- Encloses a neodymium magnet, 5 mm across and 4 long, in a toy's moving jaw. Under EN 71-1 the magnet must not come loose, even if glue fails.
- Datum: the magnet's axis where it meets a wall of the jaw behind it. Distances run forward.
- The jaw is ABS. It has a trough 7.06 mm wide, and right at the datum a slot 8.3 mm wide and 1.0 long. Both are open at the top for assembly, and the skull covers them later. They and the wall end 0.9 mm above the magnet's axis; with the mouth shut, the skull's inside lies about 6.3 mm above that axis, and with the jaw 6 degrees open about 6.8 mm.
- Ahead is a coil of 8.6 mm bore. As the jaw opens, the front end swings into that bore, so it must stay slim.
- The magnet should sit as near to the coil as safety allows.
- The coil pulls with only about 0.02 N; drops and chewing are the real loads.
- 300,000 a year.

Glue can't be the only safeguard, so the shape has to trap the magnet. The piece is a cup with its mouth against the jaw's wall: the magnet can't leave backward because of the wall, nor forward because of the cup's floor.

The cup itself is held by a flange at its mouth, 8.2 mm across and 0.9 mm thick, which drops into the jaw's slot. Once the skull is closed, it can't leave upward either. Without glue it could rise about 2.2 mm (6.3 - 4.1) with the mouth shut, but the flange would still stand over 2 mm deep in the slot, and the wall would still cover the lowest 1.2 mm of the magnet (0.9 + 2.5 - 2.2). As the jaw opens, the room above grows, but a raised cup meets the end of the coil at about 6 degrees. By then it could have risen 2.7 mm (6.8 - 4.1), and the wall would still cover the lowest 0.7 mm of the magnet (0.9 + 2.5 - 2.7). A cup that is down enters the coil's bore instead, which keeps it down while the mouth is open wider. A raised cup would foul the coil and jam the jaw, though, so the glue has to hold it down as well as stop the rattle.

The floor and sides are about 0.9 mm thick. That is a sound wall for a small moulding, and the floor adds no more than that to the magnet's distance from the coil. The body tapers from 7.0 mm at the mouth to 6.9 mm in front, which suits both the trough and the coil's bore. The bore is 5.05 mm at its floor and 4.1 mm deep, so the magnet sits just below the mouth.

ABS bonds to the jaw. The flange has a flat on one side for the injection gate, so no stub stands out in the slot.

The model, in build123d:

```python
"""Magnet thimble. Its mouth stands on z = 0."""

import math
from build123d import *

DRAFT = 0.7
PLAY = 0.1  # between mouldings that nest
LEAD_IN = 0.4  # chamfer on pegs, and at the mouths of holes and pockets
JAW_MAGNET = (5, 4)
THIMBLE_D, THIMBLE_FLANGE_D, THIMBLE_FLAT, THIMBLE_T = 7, 8.2, 3.6, 0.9  # the magnet is shut in this cap, as EN 71-1 asks
tan = lambda degrees: math.tan(math.radians(degrees))


def post(start, end, d, draft=DRAFT):
    """A round post or hole, d across at its start, that widens toward its end."""
    start, axis = Vector(start), Vector(end) - Vector(start)
    plane = Plane(start, z_dir=axis)
    return Solid.make_cone(d / 2, d / 2 + axis.length * tan(draft), axis.length, plane) if draft else Solid.make_cylinder(d / 2, axis.length, plane)


def socket(floor, mouth, d, draft=DRAFT):
    """A blind hole with a lead-in at its mouth."""
    out = (Vector(mouth) - Vector(floor)).normalized()
    return post(floor, Vector(mouth) + out * PLAY, d, draft) + post(Vector(mouth) - out * LEAD_IN, Vector(mouth) + out * PLAY, d, 40)


THIMBLE_X = (-JAW_MAGNET[1] / 2 - THIMBLE_T, JAW_MAGNET[1] / 2 + PLAY)

long = THIMBLE_X[1] - THIMBLE_X[0]
with BuildPart() as thimble:
    add(post((0, 0, long), (0, 0, 0), THIMBLE_D - PLAY))
    Cylinder(THIMBLE_FLANGE_D / 2, THIMBLE_T, align=(Align.CENTER, Align.CENTER, Align.MIN))
    split(bisect_by=Plane.YZ.offset(THIMBLE_FLAT), keep=Keep.BOTTOM)  # for the gate
    add(socket((0, 0, long - THIMBLE_T), (0, 0, 0), JAW_MAGNET[0] + 0.05, 0.5), mode=Mode.SUBTRACT)

result = thimble.part
```
